- Job: the column plate of a soldering machine. It carries a vertical rail on which the iron and the plug holder run.
- Datum: the rail's centre line on the front face, and the foot. Sideways positions are negative to the right, seen from the front.
- Rail: 20 wide, 310 long, from 3 mm above the foot; five M5 screws 60 apart, the lowest at 38.
- Rod-end screw M6 at -52, 173 high. At worst its cylinder pushes 188 N along the plate, 26 mm in front of it.
- Lift cylinder's bracket: two M5 screws from behind at -102 and -78, 198 high.
- Bracing rib behind, 12 thick, at -87, with M5 threads 40 and 103 high.
- Base: M6 screws from below at -101, -47 and 7; 5 mm dowels, standing 7 mm out of the base, at -74 and -20; all in one line parallel to the front face, 6 mm behind it.
- 150 a year.

Strength hardly matters here: 188 N at 26 mm is 4.9 N m, about 2 MPa in the plate. Threads and flatness set the thickness. At 12 mm the M6 threads in the foot keep 3 mm of metal on each side.

I mill it from aluminium plate and face both sides, since the rail copies the surface it is screwed to. The outline follows the fixings: 131 mm wide, to take in the lift bracket on one side and the rail on the other, and 317 mm high, 4 mm above the rail's end.

The dowel near the rail stands in a plain hole and fixes the column's place. The other stands in a keyseat along the foot, 5.02 mm wide, which stops the plate from twisting but forgives the spacing. Cutting the keyseat in the same setting as the rail's face keeps the two parallel. The rib's screw heads are counterbored in the front.

The part in CadQuery (millimetres):

```python
"""Upright."""

import cadquery as cq


def pair(apart, middle=0):
    return middle - apart / 2, middle + apart / 2


def row(count, pitch, middle=0):
    return tuple(middle + (k - (count - 1) / 2) * pitch for k in range(count))


PITCH = {6: 1}
TAP_DRILL = {6: 5}
CLEARANCE = {5: 5.5}
COUNTERBORE = {5: 9.5}
SINK = {5: 5.5}
SLOT_PLAY = 0.02
DECK = 85
LIFT_STROKE = 5

RAIL_PITCH, RAIL_SCREW = 60, 5
SLIDE_AIR_REACH = 18
UPPER_AIR_LENGTH, UPPER_AIR_REACH = 54, 26
LOWER_AIR_LENGTH, LOWER_AIR_REACH = 37, 21
RAIL_Y = 318
UPRIGHT_T, UPRIGHT_Y, UPRIGHT_H = 12, (-113, 18), 317
UPRIGHT_SPOTS = [(UPRIGHT_T / 2, y) for y in row(3, 54, -47)]
UPRIGHT_DOWELS = [(UPRIGHT_T / 2, y) for y in pair(54, -47)]
COLUMN_DOWEL, KEYSEAT_D, KEYSEAT_DEPTH = 5, 25, 8  # the dowel by the rail stands in a hole, the other in a keyseat along the foot
GUSSET_Y = -87
GUSSET_LEVELS = (40, 103)
RAIL_HOLES = 5
RAIL_Z = 158
SLIDE_Z = DECK + 170
SLIDE_SPAN = (-37, 41)
SLIDE_AIR_Y = 266
TOP_T = 10
TOP_Z = SLIDE_Z + SLIDE_SPAN[1]
EYE_L = 30
EYE_BORE = 6
EYE_Z = TOP_Z + TOP_T - SLIDE_AIR_REACH - EYE_L
LIFT_Y = 228
NEST_ARM_Z = DECK + 12
NEST_ARM_T = 10
COUPLER_L = 33
LIFT_Z = NEST_ARM_Z + NEST_ARM_T
COUPLER_Z = LIFT_Z + LOWER_AIR_LENGTH + LOWER_AIR_REACH
LIFT_HEAD_Z = COUPLER_Z + COUPLER_L + UPPER_AIR_REACH + UPPER_AIR_LENGTH
LIFT_HEAD_T = 10

# hole patterns as (y, z) on the plate
rail_spots = [(0, z) for z in row(RAIL_HOLES, RAIL_PITCH, RAIL_Z)]
eye_spot = (SLIDE_AIR_Y - RAIL_Y, EYE_Z - DECK)
lift_head_spots = [(y, LIFT_HEAD_Z + LIFT_HEAD_T / 2 - DECK) for y in pair(24, LIFT_Y - RAIL_Y)]
gusset_spots = [(GUSSET_Y, z) for z in GUSSET_LEVELS]

plate = (
    cq.Workplane("YZ")
    .moveTo(UPRIGHT_Y[0], 0)
    .lineTo(UPRIGHT_Y[1], 0)
    .lineTo(UPRIGHT_Y[1], UPRIGHT_H)
    .lineTo(UPRIGHT_Y[0], UPRIGHT_H)
    .close()
    .extrude(UPRIGHT_T)
    .edges("|X and >Z")
    .fillet(3)
)

# holes through the plate, counterbored for the gussets
plate = (
    plate.copyWorkplane(cq.Workplane("YZ"))
    .pushPoints(rail_spots)
    .circle(RAIL_SCREW / 2)
    .cutBlind(UPRIGHT_T)
    .pushPoints([eye_spot])
    .circle(EYE_BORE / 2)
    .cutBlind(UPRIGHT_T)
    .pushPoints(lift_head_spots + gusset_spots)
    .circle(CLEARANCE[5] / 2)
    .cutBlind(UPRIGHT_T)
    .pushPoints(gusset_spots)
    .circle(COUNTERBORE[5] / 2)
    .cutBlind(SINK[5])
)

# blind tapped holes in the foot; the tap drill goes three pitches deeper
plate = (
    plate.copyWorkplane(cq.Workplane("XY"))
    .pushPoints(UPRIGHT_SPOTS)
    .circle(6 / 2)
    .cutBlind(13)
    .pushPoints(UPRIGHT_SPOTS)
    .circle(TAP_DRILL[6] / 2)
    .cutBlind(13 + 3 * PITCH[6])
    .pushPoints(UPRIGHT_DOWELS[1:])
    .circle(COLUMN_DOWEL / 2)
    .cutBlind(12)
)

keyseat = (
    cq.Workplane("YZ", origin=(UPRIGHT_DOWELS[0][0], UPRIGHT_DOWELS[0][1], KEYSEAT_DEPTH - KEYSEAT_D / 2))
    .circle(KEYSEAT_D / 2)
    .extrude((COLUMN_DOWEL + SLOT_PLAY) / 2, both=True)
)

result = plate.cut(keyseat)
```
